- First gear of a small walking robot, on the motor's shaft.
- Shaft: 2 mm across, 8 mm long from the motor's face, with a straight knurl 2.06 mm over its crests. The gear is pressed on by hand, flush with the shaft's end.
- It drives an acetal crown gear of 30 teeth, module 0.5, pressure angle 20°, at 3:1. The crown's teeth lie 3.6 to 4.6 mm from the motor's face and reach to 2.15 mm from the shaft's axis; their roots lie at 3.2 mm.
- A small gear in the middle of the crown's toothed face turns with it, 8.8 mm from the motor's face.
- With the gear already on, the motor is fitted through a 6.1 mm hole.
- 2,500 rpm; 1.2 mN m when stalled. No grease. 20,000 a year.

A ratio of 3:1 on 30 teeth asks for ten. I mould them in nylon, because nylon on acetal wears less when dry than acetal on itself.

The hole of 6.1 mm settles the tooth height. Without profile shift, and with an addendum of 0.9 module, the gear is 5.9 mm over its tips and passes. A shift of 0.3 module would thicken the roots but bring it to 6.2 mm. Its tips clear the crown's roots by 0.25 mm.

It is 5 mm long, so from the shaft's end it reaches back to 3 mm from the motor and covers the crown's teeth. The rest is grip.

The bore is 1.96 mm: a light press on the shaft, and a firm one on the knurl. A lead-in at the motor's end starts it straight. Stalled, the teeth carry 1.2 mN m at 2.5 mm, only about 0.5 N.

CAD program (OpenSCAD, mm):

```openscad
// Pinion. Its origin lies in its outer end; the motor's shaft enters from the other.

$fn = 96;

LEAD_IN = 0.3;
MODULE = 0.5;
PRESSURE_ANGLE = 20;
ROOT_R = 0.15;
THINNING = 0.05;
PINION_Z = 10;
PINION_L = 5;
PINION_BORE = 1.96;
PINION_ADDENDUM = 0.9;  // no shift, and 5.9 over the tips: it passes the frame's hole for the motor's boss
eps = 0.01;

function polar(radius, angle) = radius * [cos(angle), sin(angle)];

// The involute function, in degrees.
function involute(angle) = tan(angle) * 180 / PI - angle;

// Points of the arc from a through b to c, which spans less than half a turn.
function arc(a, b, c, steps = 16) =
    let (
        u = b - a,
        v = c - a,
        centre = a + [v.y * (u * u) - u.y * (v * v), u.x * (v * v) - v.x * (u * u)] / (2 * cross(u, v)),
        from = atan2(a.y - centre.y, a.x - centre.x),
        to = atan2(c.y - centre.y, c.x - centre.x),
        sweep = (to - from + 540) % 360 - 180
    )
    [for (i = [0:steps]) centre + polar(norm(a - centre), from + sweep * i / steps)];

// The cone at a bore's mouth, which lies at that height; the bore runs on down from it.
module lead_in(mouth, z) {
    translate([0, 0, z - 0.6])
        cylinder(h = 0.6 + eps, r1 = mouth / 2 - 0.6, r2 = mouth / 2 + eps);
}

// An involute wheel with a tooth on +X; each flank is an arc through three of its points.
module tooth_outline(teeth, thinning = THINNING, addendum = 1) {
    pitch = MODULE * teeth / 2;
    base = pitch * cos(PRESSURE_ANGLE);
    root = pitch - MODULE * 1.25;
    tip = pitch + MODULE * addendum;
    thickness = MODULE * PI / 2 - thinning;
    start = max(base, root + 1.2 * ROOT_R);
    mid = (start + tip) / 2;

    function half(radius) = thickness / 2 / pitch * 180 / PI
        + involute(PRESSURE_ANGLE) - involute(acos(min(base / radius, 1)));
    function flank(radius, middle, way) = polar(radius, middle + way * half(radius));

    gap = 360 / teeth - 2 * half(root);

    // Rounds the corners at the root only.
    offset(r = -ROOT_R) offset(delta = ROOT_R)
        polygon([
            for (k = [0:teeth - 1])
                let (middle = 360 * k / teeth)
                each concat(
                    [flank(root, middle, -1)],
                    arc(flank(start, middle, -1), flank(mid, middle, -1), flank(tip, middle, -1)),
                    [for (i = [1:5]) polar(tip, middle + half(tip) * (i / 3 - 1))],
                    arc(flank(tip, middle, 1), flank(mid, middle, 1), flank(start, middle, 1)),
                    [for (i = [0:7]) polar(root, middle + half(root) + gap * i / 8)]
                )
        ]);
}

difference() {
    linear_extrude(PINION_L)
        tooth_outline(PINION_Z, THINNING, PINION_ADDENDUM);
    translate([0, 0, -eps])
        cylinder(h = PINION_L + 2 * eps, d = PINION_BORE);
    lead_in(PINION_BORE + 2 * LEAD_IN, PINION_L);
}
```
